- Carries the hydraulic motor that drives an auger by roller chain.
- Datum: auger axis, x forward, z up. The plate's back lies on the head's steel end plate, which reaches up to z 76.
- Motor axis at (-10.5, 119.7) with a new chain; spigot 44.4; four M8 on an 82.5 circle, at 45 degrees to x.
- The chain wears by 1.5 %, which asks 3 mm more between the axes; 1 mm less is needed to fit it.
- Auger bearing housing: spigot 40, three M4 on a 52 circle at 0, 120 and 240 degrees.
- Chain guard: its rim stands on the plate round the motor, inner radius 42.5 there and 31.5 round the auger.
- Chain pull 2.0 kN, peak 2.8, in a plane 43 outboard of the end plate.
- Wet, gritty; 40 a year.

The chain tries to pull the motor down onto the auger. If the plate ended at the head's top edge, three screws would take all of that. I run a tongue down to the bearing housing, whose spigot sits in a 40.2 mm hole, so the pull closes inside one plate.

It is 8 mm S235, laser-cut and painted: stiff against the overhung chain and cheap. Three M6 screws fix it to the end plate, 62 to 64 above the auger's axis.

Spigot and motor screws sit in slots along the chain's line, with 4 mm of travel: 1 to fit the chain, 3 for wear.

The guard's rim crosses the motor's screws, since they lie at 41.25 radius and the rim at 42.5. So I counterbore their slots 4.6 deep, and the button heads sink below the surface. The tongue stays 1 mm inside the rim. Two M5 threads take the guard's fixings.

The model, in build123d:

```python
"""Motor plate. Its tongue runs down inside the guard to the auger's bearing, and so takes the chain's pull.

Here x runs forward and y up, with the auger's axis at (746, 76); z runs outboard from the plate's back.
"""

import math
from build123d import *

CLEAR = {3: 3.2, 4: 4.5, 5: 5.5, 6: 6.6, 8: 9, 10: 11, 12: 13}


def polar(r, angle, centre=(0, 0)):
    return (centre[0] + r * math.cos(math.radians(angle)), centre[1] + r * math.sin(math.radians(angle)))


AUGER = (746, 76)
HOUSING_SPIGOT = (40, 4.5)
HOUSING_HOLES = [polar(26, a) for a in (0, 120, 240)]
CHAIN_CENTRES = 120.2
CHAIN_LEAN = 95
AUGER_MOTOR = polar(CHAIN_CENTRES, CHAIN_LEAN, AUGER)
CHAIN_TAKE_UP, MOTOR_SLOT_BORE = (-1, 3), (14.5, 4.6)  # the motor slides in slots, for 1.5 % of chain wear; the slots' counterbore
AUGER_MOTOR_SPIGOT = 44.4
AUGER_MOTOR_HOLES = [polar(41.25, a) for a in (45, 135, 225, 315)]
MOTOR_PLATE_X, MOTOR_PLATE_Z, MOTOR_PLATE_T = (675, 779), (126, 246), 8
MOTOR_PLATE_HOLES = [(688, 140), (722, 138), (746, 138)]
GUARD_R = (44, 33)
GUARD_T = 1.5
GUARD_LUG_R = 54.5
GUARD_LUG_ANGLES = (166, 51)


def rounded(corners):
    """A polygon from (x, y, corner radius)."""
    with BuildSketch() as sketch:
        Polygon(*[c[:2] for c in corners], align=None)
        for x, y, r in corners:
            if r:
                fillet(sketch.vertices().sort_by_distance((x, y, 0))[0], r)
    face = sketch.face()
    return face if face.normal_at().Z > 0 else -face


def oval(a, ra, b, rb):
    """Two circles and their outer tangents."""
    way = math.degrees(math.atan2(b[1] - a[1], b[0] - a[0]))
    side = math.degrees(math.acos((ra - rb) / math.dist(a, b)))
    with BuildSketch() as sketch:
        with BuildLine():
            ThreePointArc(polar(ra, way + side, a), polar(ra, way + 180, a), polar(ra, way - side, a))
            Line(polar(ra, way - side, a), polar(rb, way - side, b))
            ThreePointArc(polar(rb, way - side, b), polar(rb, way, b), polar(rb, way + side, b))
            Line(polar(rb, way + side, b), polar(ra, way + side, a))
        make_face()
    return sketch.face()


def holes(places, d):
    """Round holes in the open sketch."""
    with Locations(*places):
        Circle(d / 2, mode=Mode.SUBTRACT)


def round_auger(points, centre=AUGER):
    return [(centre[0] + x, centre[1] + z) for x, z in points]


GUARD_SCREWS = [polar(GUARD_LUG_R, a, AUGER_MOTOR) for a in GUARD_LUG_ANGLES]


def take_up_slots(centres, wide):
    """Slots along the chain, for what stands at these centres when it is new."""
    with BuildSketch() as slots:
        with Locations(*[polar(sum(CHAIN_TAKE_UP) / 2, CHAIN_LEAN, centre) for centre in centres]):
            SlotCenterToCenter(CHAIN_TAKE_UP[1] - CHAIN_TAKE_UP[0], wide, rotation=CHAIN_LEAN)
    return slots.sketch


(x0, x1), (z0, z1) = MOTOR_PLATE_X, MOTOR_PLATE_Z
with BuildPart() as plate:
    with BuildSketch():
        add(rounded([(x0, z0, 4), (x1, z0, 4), (x1, z1, 7), (x0, z1, 7)]))
        add(oval(AUGER_MOTOR, GUARD_R[0] - GUARD_T - 1, AUGER, GUARD_R[1] - GUARD_T - 1))
        holes([AUGER], HOUSING_SPIGOT[0] + 0.2)
        holes(round_auger(HOUSING_HOLES), CLEAR[4])
        add(take_up_slots([AUGER_MOTOR], AUGER_MOTOR_SPIGOT + 0.3), mode=Mode.SUBTRACT)
        add(take_up_slots(round_auger(AUGER_MOTOR_HOLES, AUGER_MOTOR), CLEAR[8]), mode=Mode.SUBTRACT)
        holes(MOTOR_PLATE_HOLES, CLEAR[6])
        holes(GUARD_SCREWS, 5)
    extrude(amount=MOTOR_PLATE_T)
    extrude(Pos(0, 0, MOTOR_PLATE_T) * take_up_slots(round_auger(AUGER_MOTOR_HOLES, AUGER_MOTOR), MOTOR_SLOT_BORE[0]), amount=-MOTOR_SLOT_BORE[1], mode=Mode.SUBTRACT)

result = plate.part
```
